The tail boom of a small aircraft is a 1 mm plastic shell in two halves. One cross frame must keep its section in shape where the front end of a tail skid is bonded on below.

- Datum: the boom's axis, level with the shell's seam.
- Shell outside at the frame: half width 50.6, 44.2 up, 44.1 down, tapering slightly aft.
- A rotor further aft bends the boom here with 13.5 N m. A tail-first landing pulls the belly down with about 25 N.
- The frame goes into the lower half first. Afterwards a 1 mm strip drops in from above on each side, behind the shell, from 9 below to 9 above the seam.
- Free way for three 3.5 mm leads at 20 below the axis and thin leads at about 17 above.
- 60 a year.

Bonded to both halves, a flat ring keeps the thin shell from going oval, and that is all this place needs. It is laser-cut from 3 mm plywood, which costs little and takes glue well on its edge once the laser's char is sanded off.

The outline follows the smaller shell section over the frame's thickness, 1.12 mm inside the outer surface: the shell's wall plus a glue line. Above 9 mm below the seam the sides are cut back in a straight vertical step, so the strips can come down past the frame.

One window of about 71 x 56 mm, centred 2 mm above the axis, lets all the leads through. It leaves about 17 mm of wood at the belly, where the skid pulls, 13 at the top, 11 beside the strips and 8 at the upper corners, where the ring is narrowest. Its corners are well rounded, since a sharp one would start a crack.

CAD program (FreeCAD, mm):

```python
"""Boom frame, drawn lying flat: x across, y up from the boom's axis, z through its thickness.

The shell's own points, from which its outline is taken, have y aft from the nose and z up.
"""

import math
import FreeCAD as App
import Part
from FreeCAD import Vector

POD = [  # station, half width, height, depth
    (0, 9, 12, 11), (6, 25, 22, 22), (15, 44, 32, 34), (30, 62, 43, 50), (50, 76, 52, 64), (75, 87, 60, 77),
    (110, 95, 67, 88), (150, 99, 72, 95), (200, 101, 75, 99), (280, 101, 78, 101), (360, 99, 81, 102),
    (450, 94, 82, 102), (550, 84, 78, 101), (620, 76, 72, 98), (700, 68, 63, 84), (800, 60, 54, 62),
    (900, 54, 47, 49), (1000, 48, 42, 41), (1170, 39, 33, 33), (1270, 31, 27, 27), (1345, 22, 21, 21)]
FULLNESS = {1: 2.3, -1: 3.0}  # of the back and of the belly
DRAFT = 3
WALL = 1.0
BOND = 0.12
LINER = WALL + BOND
SEAM_LAP, SEAM_STRIP = 9, (372, 1172)  # the strip behind the seam: its lap on each shell, and its two ends
PLY = 3
SLOT_PLAY = 0.15
BOOM_FRAME = 955


def polar(radius, degrees):
    return radius * math.cos(math.radians(degrees)), radius * math.sin(math.radians(degrees))


def steps(first, last, count):
    return [first + (last - first) * k / count for k in range(count + 1)]


def solve(rising, low, high):
    """Where a rising function passes zero."""
    for _ in range(30):
        middle = (low + high) / 2
        low, high = (low, middle) if rising(middle) > 0 else (middle, high)
    return low


def row_at(rows, at):
    """The sizes at one place, on smooth curves through the rows that never overshoot them."""
    k = max(0, min(len(rows) - 2, sum(row[0] <= at for row in rows) - 1))
    step = rows[k + 1][0] - rows[k][0]
    t = (at - rows[k][0]) / step

    def slope(i, c):
        p, q = ((rows[j + 1][c] - rows[j][c]) / (rows[j + 1][0] - rows[j][0]) for j in (max(i - 1, 0), min(i, len(rows) - 2)))
        return 2 * p * q / (p + q) * step if p * q > 0 else 0

    return [(1 - t) ** 2 * ((1 + 2 * t) * rows[k][c] + t * slope(k, c)) + t * t * ((3 - 2 * t) * rows[k + 1][c] + (t - 1) * slope(k + 1, c))
            for c in range(1, len(rows[0]))]


def outline(*runs):
    """A closed wire: a spline through each run of points, and a straight line over each gap between runs."""
    edges = []
    for run, following in zip(runs, runs[1:] + runs[:1]):
        spline = Part.BSplineCurve()
        spline.interpolate(Points=run, Parameters=[float(k) for k in range(len(run))])
        edges.append(spline.toShape())
        if (run[-1] - following[0]).Length > 1e-6:
            edges.append(Part.makeLine(run[-1], following[0]))
    return Part.Wire(edges)


def pod_point(y, side, angle, inset=0):
    """A point of the back (side 1) or belly (-1), so many degrees round from the seam at +x, inset under the skin."""
    def skin(y, angle):
        half, high, deep = row_at(POD, y)
        c, s = polar(1, min(max(angle, 0), 180))
        r = (abs(c) ** FULLNESS[side] + abs(s) ** FULLNESS[side]) ** (-1 / FULLNESS[side])
        z = (high if side > 0 else deep) * r * s
        return Vector((half - z * math.tan(math.radians(DRAFT))) * r * c, y, side * z)

    along = skin(y, angle + 0.5) - skin(y, angle - 0.5)
    normal = Vector(along.z * side, 0, -along.x * side)
    normal.normalize()
    flare = (skin(y + 0.5, angle) - skin(y - 0.5, angle)).dot(normal)
    point = skin(y, angle) - normal * (inset * math.hypot(1, flare))
    return point if 0 < angle < 180 else Vector(point.x, y, 0)


def pod_curve(y, side, inset):
    return [pod_point(y, side, angle, inset) for angle in steps(0, 180, 20)]


def flank(y, z, inset):
    """The half width at the height z."""
    side = 1 if z > 0 else -1
    return pod_point(y, side, solve(lambda angle: side * (pod_point(y, side, angle, inset).z - z), 0.5, 60), inset).x


def frame_outline(y, inset=LINER):
    """The largest section that fits in the shell over the thickness of a frame."""
    def half(side):
        nearer = [min(pair, key=lambda p: math.hypot(p.x, p.z)) for pair in zip(pod_curve(y, side, inset), pod_curve(y + PLY, side, inset))]
        return [Vector(p.x, p.z, 0) for p in nearer][::side]

    return Part.Face(outline(half(1), half(-1)))


def block(x, z, w, h):
    """A cutter through the whole thickness, by centre, width and height."""
    return Part.makeBox(w, h, PLY + 2, Vector(x - w / 2, z - h / 2, -1))


def frame(y, windows=()):
    """A cross frame. Windows and cuts are given by centre, width and height."""
    cuts = []
    if SEAM_STRIP[0] < y < SEAM_STRIP[1]:  # the seam strips drop in from above
        cuts = both(flank(y + PLY, SEAM_LAP, LINER + WALL + BOND) + 10, 30 - SEAM_LAP - 0.2, 20, 60)
    shape = frame_outline(y).extrude(Vector(0, 0, PLY))
    for x, z, w, h in windows:
        window = block(x, z, w, h)
        corners = [e for e in window.Edges if e.BoundBox.ZLength > PLY]
        shape = shape.cut(window.makeFillet(min(w, h) * 0.3, corners))
    for x, z, w, h in cuts:
        shape = shape.cut(block(x, z, w + SLOT_PLAY, h + SLOT_PLAY))
    return shape


def both(x, *rest):
    return [(x, *rest), (-x, *rest)]


def make_boom_frame(y):
    """The ring at the station y; at BOOM_FRAME it stands over the front end of the tail skid."""
    half, high, deep = row_at(POD, y)
    return frame(y, [(0, 2, 2 * half - 30, high + deep - 32)])


result = make_boom_frame(BOOM_FRAME)
Part.show(result)
```
